We need 4,000 height-setting nuts a year for a lathe tool holder. The nut runs on an upright M12 × 1.25 stud; its underside lands on the tool post's flat top and so sets the tool's height. Operators turn it with oily fingers, in steps of 0.05 mm.

Measured from the stud's axis, the post's top begins 9 mm to the rear, and the nut must overlap it by at least 3 mm. Two M10 screws stand 25 mm to either side and 3.5 mm forward. The stud projects 45.5 mm from the holder; 25 mm of that is travel, and a 10 mm jam nut with a washer takes its share above.

The washer is 12.5 × 17.5 mm and lies on the nut's upper face. Tightening the jam nut to 10 N·m presses it down with about 4,200 N. The holder's own weight is only 11 N.

Overlap sets the smallest diameter and the neighbouring screws the largest. At 30 mm across, with 0.6 mm edge chamfers, the flat underside reaches 14.4 mm from the axis, so it overlaps the post by 5.4 mm. The rim clears the screws by 5.2 mm. A 0.05 mm step is 3.8 mm of rim travel, which fingers can judge.

Thickness eats into travel, so I stop at 6 mm. Less the two chamfered mouths, that gives about four and a half turns of thread. Taking half the thread cylinder as metal, the lock load shears it at 4,200 / (π × 12 × 5.6 / 2) = 40 MPa, which free-cutting steel carries easily.

It is turned from bar. The seat face and thread are cut in one chucking, so that the face runs square and the height does not wander as the nut turns. A diamond knurl of about 1 mm pitch, 0.25 mm deep, grips oily fingers. Both thread mouths are lightly chamfered, and the nut is blackened.

The model, in CadQuery:

```python
"""Knurled nut."""

from math import pi
import cadquery as cq

STUD_D = 12
KNURLED_D, KNURLED_HEIGHT, KNURLED_CHAMFER = 30, 6, 0.6
KNURLED_MOUTH = 0.2
KNURL_TEETH, KNURL_ROWS, KNURL_DEPTH = 94, 5, 0.25  # diamond knurl of 1 mm pitch

root = KNURLED_D / 2 - KNURL_DEPTH
row_step = (KNURLED_HEIGHT - 2 * KNURLED_CHAMFER) / (KNURL_ROWS + 1)
half_pitch = pi * root / KNURL_TEETH


def rhombus(size):
    w, h = size * half_pitch, size * row_step
    return [(w, 0), (0, h), (-w, 0), (0, -h)]


diamond = (
    cq.Workplane("YZ", origin=(root - 0.02, 0, 0))
    .polyline(rhombus(0.95)).close()  # foot
    .workplane(offset=KNURL_DEPTH + 0.02)
    .polyline(rhombus(0.3)).close()  # tip
    .loft()
    .val()
)

nut = (
    cq.Workplane("XY")
    .circle(root)
    .extrude(KNURLED_HEIGHT)
    .edges("%CIRCLE")
    .chamfer(KNURLED_CHAMFER - KNURL_DEPTH)
    .faces(">Z")
    .workplane()
    .hole(STUD_D)
    .edges("%CIRCLE")
    .edges(cq.selectors.RadiusNthSelector(0))
    .chamfer(KNURLED_MOUTH)
)
for row in range(1, KNURL_ROWS + 1):
    teeth = (
        cq.Workplane("XY", origin=(0, 0, KNURLED_CHAMFER + row * row_step))
        .polarArray(0, row * 180 / KNURL_TEETH, 360, KNURL_TEETH)
        .eachpoint(lambda loc: diamond.moved(loc), useLocalCoordinates=True)
    )
    nut = nut.union(teeth)

result = nut
```
